Design the lid that seals the top of a pump motor's can on an underwater robot, 200 a year, for sea water at 10 m. With the lid's top face and the shaft's axis as datum, the can is 68 mm outside and 62 mm inside, widened to 63.2 mm for its top 7.6 mm, with its rim at −3 mm and three radial M3 screws 5 mm below the rim at 22°, 158° and 270°; the motor hangs with its face at −18 mm by four M4 screws on a 19 mm radius at 45°, 135°, 225° and 315°, where the cable anchor is open for their heads, and a 25 mm pilot, and its 8 mm shaft passes two 8 x 16 x 5 lip seals. On top, a cable anchor and a duct take M4 screws at (±7.5, −24.5) and on a 25.5 mm radius at 0°, 90° and 180°, and the cable can haul upward with 400 N, and snatch with twice that, 60 mm off the axis at 270°.

Seal seat, motor pilot and O-ring groove must share one axis, so the head is turned. Aluminium 6061-T6 takes the threads, leads the motor's heat to the water and is anodised against the sea.

A 3 mm flange rests on the can's rim. At 10 m the water presses it down with 0.1 MPa × 3,019 mm² = 302 N, which helps. The O-ring groove sits near the lower end, in the 62 mm bore, well below the radial screws. A 63 mm collar fills the can's wider mouth and gives those screws their thread.

The haul tips the head about its far rim. If the 270° screw took it alone it would see 400 × 94/65.6 = 573 N, or about 128 MPa in shear on an M3 core. A snatch doubles that to 1,146 N and 256 MPa, just under the 0.58 × 450 = 260 MPa at which A4-70 stainless yields in shear. The other two screws take a share, so the head holds, but with little to spare: the screws must be A4-70 or stronger.

The seals share one seat, 16 mm wide and 10 mm deep, open at the top. The M4 threads are blind; the motor's screws pass through and need sealing heads.

CAD program (CadQuery, mm):

```python
"""Pump head."""

import math
import cadquery as cq

SIDES = (-1, 1)  # left, right
PITCH = {3: 0.5, 4: 0.7, 5: 0.8, 12: 1.5, 16: 1.5}  # ISO 261 coarse; 12 and 16 are cable gland threads, not used here
CLEAR = {3: 3.4, 4: 4.5, 5: 5.5}  # ISO 273 medium
SHAFT_D = 8
SEAL_D, SEAL_W = 16, 5  # seat of a lip seal 8 x 16 x 5
REGISTER, SHAFT_HOLE = 2, SHAFT_D + 1
GROOVE_W = 2.8
GROOVE_H = 1.55
PUMP_D = 68
PUMP_BORE = 62
PUMP_HEAD_L, PUMP_HEAD_LIP, PUMP_PIN_Z = 18, 3, 5
MOUTH_D, MOUTH_L = 63.2, 7.6  # the O-ring passes the screw holes without touching them
PUMP_PIN_ANGLES = (22, 158, 270)  # uneven, so that the head goes on one way
PUMP_MOTOR_SCREW_R = 19
PUMP_MOTOR_PILOT = 25
DUCT_FOOT_R = 25.5
DUCT_LEGS = (0, 90, 180)
ANCHOR_SCREWS = [(s * 7.5, -24.5) for s in SIDES]


def sin(angle):
    return math.sin(math.radians(angle))


def cos(angle):
    return math.cos(math.radians(angle))


def tan(angle):
    return math.tan(math.radians(angle))


def polar(r, angle):
    return r * cos(angle), r * sin(angle)


DUCT_FEET = [polar(DUCT_FOOT_R, a) for a in DUCT_LEGS]


def turned(points):
    """A round piece about Z, from its half section as (radius, height)."""
    return cq.Workplane("XZ").polyline(points).close().revolve(360, (0, 0, 0), (0, 1, 0))


def drilled_depth(d, depth):
    return depth + 2 * PITCH[d]


def tapped(d, depth):
    """A blind tapped hole below z = 0, with its tap drill."""
    r, floor = (d - PITCH[d]) / 2, -drilled_depth(d, depth)
    return turned([(0, 0), (d / 2, 0), (d / 2, -depth), (r, -depth), (r, floor), (0, floor - r / tan(59))])


SHORT_THREAD = 9
ROD_CHAMFER = 0.5


def head(d, lip, spigot, bore, length, pilot, collar):
    """A motor head, outer face on z = 0: flange, spigot with O-ring groove, and the motor's register."""
    flange = cq.Workplane("XY").circle(d / 2).extrude(-lip).edges(">Z").chamfer(ROD_CHAMFER)
    plug = cq.Workplane("XY").circle(spigot / 2).extrude(-length).edges("<Z").chamfer(ROD_CHAMFER)
    shoulder = cq.Workplane("XY", origin=(0, 0, -lip)).circle(collar[0] / 2).extrude(-collar[1])
    register = cq.Workplane("XY", origin=(0, 0, -length)).circle(pilot / 2).extrude(REGISTER)
    groove = (
        cq.Workplane("XY", origin=(0, 0, 2 - length))
        .circle(d / 2)
        .circle(bore / 2 - GROOVE_H)
        .extrude(GROOVE_W)
    )
    return flange.union(plug).union(shoulder).cut(register).cut(groove)


def seal_seat():
    """The room for two lip seals below z = 0, with its lead-in."""
    r = SEAL_D / 2
    return turned([(0, 0), (r + ROD_CHAMFER, 0), (r, -ROD_CHAMFER), (r, -2 * SEAL_W), (0, -2 * SEAL_W)])


PUMP_HEAD = (PUMP_D, PUMP_HEAD_LIP, PUMP_BORE - 0.2, PUMP_BORE, PUMP_HEAD_L, PUMP_MOTOR_PILOT, (MOUTH_D - 0.2, MOUTH_L - 0.3))
PIN_THREAD = 6.6

shaft_hole = cq.Workplane("XY").circle(SHAFT_HOLE / 2).extrude(-PUMP_HEAD_L)
motor_screws = (
    cq.Workplane("XY")
    .polarArray(PUMP_MOTOR_SCREW_R, 45, 360, 4)
    .circle(CLEAR[4] / 2)
    .extrude(-PUMP_HEAD_L)
)
part = head(*PUMP_HEAD).cut(shaft_hole).cut(seal_seat()).cut(motor_screws)

for x, y in DUCT_FEET + ANCHOR_SCREWS:
    part = part.cut(tapped(4, SHORT_THREAD).translate((x, y, 0)))

pin = (
    tapped(3, PIN_THREAD)
    .rotate((0, 0, 0), (0, 1, 0), 90)
    .translate(((MOUTH_D - 0.2) / 2, 0, -PUMP_HEAD_LIP - PUMP_PIN_Z))
)
for angle in PUMP_PIN_ANGLES:
    part = part.cut(pin.rotate((0, 0, 0), (0, 0, 1), angle))

result = part
```
